The last housing before a paint robot's tool turns on one axis and carries the tool's axis at an angle. Datum: where the two axes cross; the legs run outward from it, 110° apart.

- Leg A, outside: seal track of 110 mm bore from 42 to 51; bearing 110×126×8 from 51 to 59; then a bevel gear screwed on M102×1, with a 104 mm pilot and four 3 mm cross pins at 63, which reach 5.5 mm into the body.
- Leg A, inside: bearing 80×96×8 from 67 to 75, with a 0.5 mm shim behind it.
- Leg B: bearing 80×96×8 from 45 to 53, with a shim behind it, held by an outside ring nut M105×1.5.
- Gears 90 mm across turn inside, in grease, which needs an outlet.
- Peak torque 165 N m through the bevel gear.
- Overspray and daily solvent wiping.
- 600 a year.

Leg A decides the material. Between the M102 thread's relief and the 96 mm bearing seat only 2.2 mm of wall is left, and the thread there pulls the bevel gear against its bearing. The pins press on the body too: 165 / (4 × 0.052) = 0.8 kN each, about 48 MPa over the 5.5 mm that they reach in. I choose stainless 304, which also stands daily wiping without paint.

The body is sand-cast round a bent core, 114 mm outside with a 98 mm hollow, so the wall is 8 mm and the gears have 4 mm round them. Beyond the hollow the bore narrows to 91 mm and forms the bearings' shoulders.

Both ends are turned on an angle fixture. Leg B's mouth stops 0.3 mm short of the bearing face, so that the nut clamps the ring. An M8×1 plugged hole in leg B lets old grease out, and dots mark zero.

The model, in FreeCAD:

```python
"""Second wrist body."""

import math
import FreeCAD as App
import Part
from FreeCAD import Vector

WRIST_OFFSET = 120  # up leg A, from the datum to the point from which the neck's heights count back
WRIST_BEND = 70
DRILL_POINT = 118
EDGE = 0.5  # lead-in chamfer
SLIP = 0.04
RACE_PRESS = 0.01
GREASE_THREAD = (8, 1)
WITNESS = (3, 0.5)  # a drilled dot; those on the two sides of a joint stand in line at its zero
BODY_4_END = 79
BODY_5_D, BODY_5_BORE = 114, 91
BODY_5_CORE = (98, 38)
BEARING_5 = (110, 126, 8)
BEARING_6 = (80, 96, 8)
BEARING_5_Z = 61
BEVEL_BACK = 45
NECK_5_D = 104
SHIM = 0.5  # ground to suit, to set the play of a pair of bevel rings or to close a stack of bearings
BEVEL_THREAD, BEVEL_SEAT_Z = 102, 52
BEVEL_PIN_Z, BEVEL_PIN_D, BEVEL_PINS = 57, 3, 4
BEVEL_PITCH, BEVEL_RELIEF = 1, 1.5  # of the thread on which a bevel ring is screwed against its bearing
END_GAP = 0.3  # where nothing may bottom first
X, Y, Z = Vector(1, 0, 0), Vector(0, 1, 0), Vector(0, 0, 1)
WORLD = App.Placement()
BEND = App.Placement(Vector(), App.Rotation(Y, 180 - WRIST_BEND) * App.Rotation(Z, 180))  # from one leg of a wrist bend to the other; x points into the bend
NECK_5 = App.Placement(Vector(0, 0, WRIST_OFFSET), App.Rotation(X, 180))  # that point, with z back toward the datum

NUT_RELIEF = 2.15
RING_PITCH = 1.5
CAP_RING_START, CAP_RING_FACE, CAP_RING_THREAD = BEVEL_BACK - 1.4, BEVEL_BACK + BEARING_6[2], 105


def round_solid(points, at):
    """The solid that an outline of (radius, z) sweeps about z."""
    outline = [Vector(r, 0, z) for r, z in points]
    face = Part.Face(Part.makePolygon(outline + outline[:1]))
    return face.revolve(Vector(), Z, 360).transformed(at.toMatrix())


def radial(tool, angle, at=WORLD):
    """Turns a tool that lies along x to its place in a round face."""
    return tool.rotated(Vector(), Z, angle).transformed(at.toMatrix())


def wrist_bend(d, first, second):
    """Two round legs of those lengths, joined by a ball."""
    r = d / 2
    arc = Part.Arc(Vector(0, r, 0), Vector(-r, 0, 0), Vector(0, -r, 0)).toShape()
    line = Part.LineSegment(Vector(0, -r, 0), Vector(0, r, 0)).toShape()
    ball = Part.Face(Part.Wire([arc, line])).revolve(Vector(), Vector(0, -1, 0), WRIST_BEND)
    mitre = Part.makeBox(2 * d, 2 * d, d, Vector(-d, -d, -d)).rotated(Vector(), Y, -WRIST_BEND / 2)
    legs = [Part.makeCylinder(r, length).cut(mitre).transformed(at.toMatrix())
            for at, length in ((WORLD, first), (BEND, second))]
    return ball.fuse(legs).removeSplitter()


core, leg = BODY_5_CORE
bore_r = BODY_5_BORE / 2
race_r = BEARING_6[1] / 2

# Neck: thread, relief and pilot for the bevel ring, then the bearing's seat
neck_start, neck_end = BEVEL_BACK + END_GAP, BODY_4_END - 1
shoulder = BEVEL_SEAT_Z + END_GAP
pilot_end = BEARING_5_Z + END_GAP
thread_r = BEVEL_THREAD / 2
relief_r = (BEVEL_THREAD - 1.6 * BEVEL_PITCH) / 2
pilot_r = (NECK_5_D - SLIP / 2) / 2
seat_r = (BEARING_5[0] + RACE_PRESS) / 2
neck = round_solid([
    (0, neck_start), (thread_r - EDGE, neck_start), (thread_r, neck_start + EDGE),
    (thread_r, shoulder - BEVEL_RELIEF), (relief_r, shoulder - BEVEL_RELIEF), (relief_r, shoulder),
    (pilot_r - EDGE, shoulder), (pilot_r, shoulder + EDGE), (pilot_r, pilot_end),
    (seat_r - EDGE, pilot_end), (seat_r, pilot_end + EDGE), (seat_r, neck_end), (0, neck_end),
], NECK_5)

race_end = BEVEL_BACK + BEARING_6[2] + SHIM
neck_bore = round_solid([
    (0, neck_start), (race_r + EDGE, neck_start), (race_r, neck_start + EDGE), (race_r, race_end),
    (bore_r + EDGE, race_end), (bore_r, race_end + EDGE),
    (bore_r, WRIST_OFFSET - leg), (0, WRIST_OFFSET - leg),
], NECK_5)

# Mouth: relief and thread for the cap ring
MOUTH_5_SHOULDER = CAP_RING_START - END_GAP
mouth_end = CAP_RING_FACE - END_GAP
ring_r = CAP_RING_THREAD / 2
ring_relief_r = (CAP_RING_THREAD - 1.6 * RING_PITCH) / 2
relief_end = MOUTH_5_SHOULDER + NUT_RELIEF
mouth = round_solid([
    (0, MOUTH_5_SHOULDER), (ring_relief_r, MOUTH_5_SHOULDER), (ring_relief_r, relief_end),
    (ring_r - EDGE, relief_end), (ring_r, relief_end + EDGE),
    (ring_r, mouth_end - EDGE), (ring_r - EDGE, mouth_end), (0, mouth_end),
], BEND)

floor = BEVEL_BACK - SHIM
mouth_bore = round_solid([
    (0, leg), (bore_r, leg), (bore_r, floor - EDGE), (bore_r + EDGE, floor), (race_r, floor),
    (race_r, mouth_end - EDGE), (race_r + EDGE, mouth_end), (0, mouth_end),
], BEND)

# A bevel ring is its bearing's nut. It is screwed home with retaining compound; pins, reamed through ring and seat together, then take the torque.
pin = Part.makeCylinder(BEVEL_PIN_D / 2, (NECK_5_D - BODY_5_BORE) / 2 + 2, Vector(bore_r - 1, 0, BEVEL_PIN_Z), X)
holes = [radial(pin, 360 * k / BEVEL_PINS, NECK_5) for k in range(BEVEL_PINS)]

# old grease comes out here, through leg B's wall
outlet = Part.makeCylinder(GREASE_THREAD[0] / 2, (BODY_5_D - core) / 2 + 3, Vector(core / 2 - 2, 0, 20), X)
holes.append(radial(outlet, 270, BEND))

dot_r, dot_depth = WITNESS[0] / 2, WITNESS[1]
dot_floor = Vector(BODY_5_D / 2 - dot_depth, 0, leg)
point = Part.makeCone(dot_r, 0, dot_r / math.tan(math.radians(DRILL_POINT / 2)), dot_floor, Vector(-1, 0, 0))
witness = Part.makeCylinder(dot_r, dot_depth + 1, dot_floor, X).fuse(point)
holes += [radial(witness, 90, end) for end in (WORLD, BEND)]

body = wrist_bend(BODY_5_D, WRIST_OFFSET - neck_end, MOUTH_5_SHOULDER).fuse([neck, mouth]).removeSplitter()
hollow = wrist_bend(core, leg, leg).fuse([neck_bore, mouth_bore]).removeSplitter()

result = body.cut(hollow).cut(holes)
Part.show(result)
```
